Each arm of a toy robot ends in a round hand with a claw slot. One design has to serve both sides. Datum: the wrist's axis, on the plane of the arm's flat back.

- The wrist is a round cup of 10.65 mm radius at the back plane and 5.5 mm high, with 1 degree of draft.
- The forearm joins it from one side, also 5.5 mm high. Its half width grows from 8.5 mm at the wrist to 12.5 mm at 57 mm from it.
- A thicker cuff on the forearm ends 13.7 mm from the wrist's axis.
- The hand must not turn on the wrist.
- A child may pull it outward with 70 N, and it must not come off, since it is small enough to swallow.
- 60,000 a year.

I make the hand a hollow ball of 13.2 mm radius that fits over the wrist cup, 0.5 mm clear of the cuff. Its middle lies 5.6 mm above the back plane, just over the cup, so the mould can part at the ball's equator. The bore leaves 2.55 mm of wall there and about 1.2 mm at the foot.

A notch shaped like the forearm, with 0.1 mm of play, lets the arm in and keys the hand against turning. It is symmetrical about the forearm, as is the 3 mm claw slot, so the same hand fits either arm. The slot is closed on the inside by 1.2 mm walls.

It is injection moulded in ABS, which takes solvent cement. About 250 mm² of the bore remains beside the notch, so a 70 N pull loads the cement with only 0.3 MPa.

CAD program (build123d, mm):

```python
"""Hand. A slotted ball that stands on z = 0; the forearm comes from -x."""

import math
from build123d import *

RIB = 1.2
DRAFT = 1
PLAY = 0.1
FOREARM = 57
ARM_H = 5.5
FORE_ROOT_R = 12.5
WRIST_R = 8.5
HAND_R, HAND_BORE_R, CLAW_W, CLAW_FLOOR = 13.2, 10.7, 3, 3.5


def polar(radius, angle, centre=(0, 0)):
    return Vector(centre) + Vector(radius, 0).rotate(Axis.Z, angle)


def slope(angle):
    return math.tan(math.radians(angle))


def drafted(outline, root, tip, angle=DRAFT):
    """The outline, true at the height root, drawn to the height tip with draft."""
    prisms = []
    for face in outline.faces():
        with BuildPart() as prism:
            extrude(face.moved(Pos(Z=root)), abs(tip - root), dir=(0, 0, tip - root))
            draft(prism.faces().filter_by(Plane.XY, reverse=True), Plane((0, 0, root), z_dir=(0, 0, tip - root)), angle)
        prisms.append(prism.solid())
    return Part(prisms)


def oblong(x0, x1, y0, y1, place=Location()):
    with BuildSketch() as sketch:
        with Locations(place * Pos(x0, y0)):
            Rectangle(x1 - x0, y1 - y0, align=Align.MIN)
    return sketch.sketch


def belt(wheels, grow=0):
    """The outline round (centre, radius) circles that are listed anticlockwise."""
    pairs = list(zip(wheels, wheels[1:] + wheels[:1]))
    spans = [Vector(b) - Vector(a) for (a, _), (b, _) in pairs]
    normals = [math.degrees(math.atan2(v.Y, v.X) - math.acos((ra - rb) / v.length)) for v, ((_, ra), (_, rb)) in zip(spans, pairs)]
    with BuildSketch() as sketch:
        with BuildLine():
            for ((a, ra), (b, rb)), now, after in zip(pairs, normals, normals[1:] + normals[:1]):
                Line(polar(ra + grow, now, a), polar(rb + grow, now, b))
                CenterArc(b, rb + grow, now, (after - now) % 360)
        make_face()
    return sketch.sketch


HAND_CENTRE = ARM_H + PLAY


def wrist_notch():
    """Lets the forearm into the hand, and keys the hand on it."""
    return drafted(belt([((-FOREARM, 0), FORE_ROOT_R), ((0, 0), WRIST_R)], PLAY), 0, HAND_CENTRE)


def claw_slot():
    return drafted(oblong(-1, HAND_R + 1, -CLAW_W / 2, CLAW_W / 2), HAND_CENTRE + HAND_R, HAND_CENTRE + CLAW_FLOOR)


def claw_walls():
    """Close the slot toward the inside."""
    with BuildPart() as walls:
        add(drafted(oblong(-1 - RIB, HAND_R, -CLAW_W / 2 - RIB, CLAW_W / 2 + RIB), HAND_CENTRE + HAND_R, HAND_CENTRE + CLAW_FLOOR - RIB))
        with Locations((0, 0, HAND_CENTRE)):
            Sphere(HAND_R - RIB, rotation=(90, 0, 0), mode=Mode.INTERSECT)
    return walls.part


foot, bore = math.sqrt(HAND_R**2 - HAND_CENTRE**2), HAND_BORE_R - 0.05
with BuildPart() as hand:
    with BuildSketch(Plane.XZ.rotated((0, 0, 90))):
        with BuildLine():
            ThreePointArc((foot, 0), (HAND_R, HAND_CENTRE), (0, HAND_CENTRE + HAND_R))
            Polyline((foot, 0), (bore + HAND_CENTRE * slope(DRAFT), 0), (bore, HAND_CENTRE))
            CenterArc((0, HAND_CENTRE), bore, 0, 90)
            Line((0, HAND_CENTRE + bore), (0, HAND_CENTRE + HAND_R))
        make_face()
    revolve(axis=Axis.Z)
    add(claw_walls())
    add([wrist_notch(), claw_slot()], mode=Mode.SUBTRACT)

result = hand.part
```
